Design the pinion through which a servo motor swings a robot arm about its upright axis. Distances run from the motor's mounting face.

- Motor shaft: 35 mm diameter, ending at 38 mm, with a collar up to 6 mm, a 10 mm key that stands 3 mm proud, and an M8 thread in its end.
- Wheel: 120 teeth of module 2, 20° pressure angle, from 130 to 152 mm, on an axis 150 mm away.
- A 6010 ball bearing (50 × 80 × 16) is available at 100 to 116 mm. Its outer ring slides in the housing. Pinion and bearing go in together through that 80 mm bore.
- Peak torque 62.5 N m, reversing; about 3,900 rpm.
- Runs in grease. Tooth flanks cannot be ground.
- 1,200 a year.

A centre distance of 150 mm with 120 teeth leaves 30 for the pinion. Its teeth begin 91 mm past the end of the motor shaft, so hung on that shaft alone it would bend away from the wheel. I make it one long sleeve and put the bearing right beside the teeth.

The bearing's seat is ground to 50.012 mm, behind a 49 mm land over which the ring slides freely, and in front of it a 55 mm shoulder stops the ring. The teeth are 64 mm over their tips and pass the 80 mm bore. They are 24 mm wide, 1 mm past the wheel at each end.

At 62.5 N m the tooth force is 62.5 / 0.030 = 2.1 kN, or about 130 MPa at the root. 16MnCr5 is hobbed soft, case-hardened and then superfinished. Hardening warps the teeth a little, and superfinishing smooths the flanks but doesn't true them, so they must be hobbed one or two grades finer than the mesh needs. The keyway is broached right through and leaves 3.6 mm of wall under the bearing at its corners.

CAD program (FreeCAD, mm):

```python
"""J1 pinion."""

import FreeCAD as App
import Part
from FreeCAD import Vector
import math

EDGE = 0.5  # chamfer of turned edges
TIGHT = 0.012  # m5 or N7, under the ring of a bearing that turns
BACKLASH = 0.025  # of the module, off each tooth; the teeth are superfinished after hardening instead of ground
BEARINGS = {"6010": (50, 80, 16)}
CENTRE_WHEEL = (308, 330)
J1_MOTOR_FACE = 460
PINION_BEARING = 100  # from the J1 motor's face
MODULE = 2
TEETH = 30
SHAFT = 35
KEY = 10
SHAFT_COLLAR = 6
KEY_RISE = 3


def polar(radius, angle):
    return Vector(radius * math.cos(math.radians(angle)), radius * math.sin(math.radians(angle)), 0)


def steps(z, *lands, inside=False):
    """A profile from z on through lands (diameter, z of its end), with a chamfer on each edge that stands out."""
    way, points = (1 if inside else -1), []
    for k, (d, end) in enumerate(lands):
        free = [not 0 <= n < len(lands) or way * (lands[n][0] - d) > 3.8 * EDGE for n in (k - 1, k + 1)]
        points += [(d / 2 + way * EDGE, z), (d / 2, z + EDGE)] if free[0] else [(d / 2, z)]
        points += [(d / 2, end - EDGE), (d / 2 + way * EDGE, end)] if free[1] else [(d / 2, end)]
        z = end
    return points


def bores(z, *lands):
    return steps(z, *lands, inside=True)


def turned(outside, inside):
    """A piece turned about z: its outside and inside as (radius, z) from the lower end up."""
    points = [Vector(r, 0, z) for r, z in outside + inside[::-1]]
    profile = Part.Face(Part.makePolygon(points + points[:1]))
    return profile.revolve(Vector(0, 0, 0), Vector(0, 0, 1), 360)


def half_tooth(module, teeth, radius, angle=20):
    """Half the angle that a tooth fills at a radius, in degrees."""
    involute = lambda roll: math.tan(roll) - roll
    pressure, pitch = math.radians(angle), module * teeth / 2
    base = pitch * math.cos(pressure)
    return math.degrees((math.pi / 2 - BACKLASH) / teeth + involute(pressure) - involute(math.acos(min(base / radius, 1))))


def flank_radii(module, teeth, addendum=1.0, angle=20):
    """Root, start of the involute, its middle, and tip."""
    pitch = module * teeth / 2
    root, tip = pitch - 1.25 * module, pitch + addendum * module
    base = pitch * math.cos(math.radians(angle))
    start = base if base > root + 0.1 * module else root
    return root, start, (start + tip) / 2, tip


def gear_outline(module, teeth, addendum=1.0, angle=20):
    """A spur gear with a tooth on +x."""
    root, start, middle, tip = flank_radii(module, teeth, addendum, angle)

    def at(radius, side, n):
        return polar(radius, 360 * n / teeth + side * half_tooth(module, teeth, radius, angle))

    edges = []
    for k in range(teeth):
        if start > root:
            edges.append(Part.makeLine(at(root, -1, k), at(start, -1, k)))
        edges.append(Part.Arc(at(start, -1, k), at(middle, -1, k), at(tip, -1, k)).toShape())
        edges.append(Part.Arc(at(tip, -1, k), at(tip, 0, k), at(tip, 1, k)).toShape())
        edges.append(Part.Arc(at(tip, 1, k), at(middle, 1, k), at(start, 1, k)).toShape())
        if start > root:
            edges.append(Part.makeLine(at(start, 1, k), at(root, 1, k)))
        edges.append(Part.makeLine(at(root, 1, k), at(root, -1, k + 1)))
    return Part.Face(Part.Wire(edges))


def hobbed(blank, module, teeth, z0, z1, angle=20):
    """Cuts the gaps between the teeth from the blank."""
    gear = gear_outline(module, teeth, 1.1, angle).extrude(Vector(0, 0, z1 - z0))
    gear.translate(Vector(0, 0, z0))
    gaps = Part.makeCylinder(module * (teeth / 2 + 2), z1 - z0, Vector(0, 0, z0)).cut(gear)
    return blank.cut(gaps)


z0, z1 = J1_MOTOR_FACE - CENTRE_WHEEL[1] - 1, J1_MOTOR_FACE - CENTRE_WHEEL[0] + 1

lands = [(49, PINION_BEARING), (50 + TIGHT, PINION_BEARING + BEARINGS["6010"][2]), (55, z0), (MODULE * (TEETH + 2), z1)]
pinion = turned(steps(SHAFT_COLLAR, *lands), bores(SHAFT_COLLAR, (SHAFT, z1)))
# the seam of the turned faces lies in a tooth gap and in the keyway
pinion.rotate(Vector(0, 0, 0), Vector(0, 0, 1), 180 / TEETH)

keyway = Part.makeBox(SHAFT / 2 + KEY_RISE + 0.3, KEY, z1 - SHAFT_COLLAR, Vector(0, -KEY / 2, SHAFT_COLLAR))
pinion = pinion.cut(keyway)
pinion = hobbed(pinion, MODULE, TEETH, z0, z1)

result = pinion
Part.show(result)
```
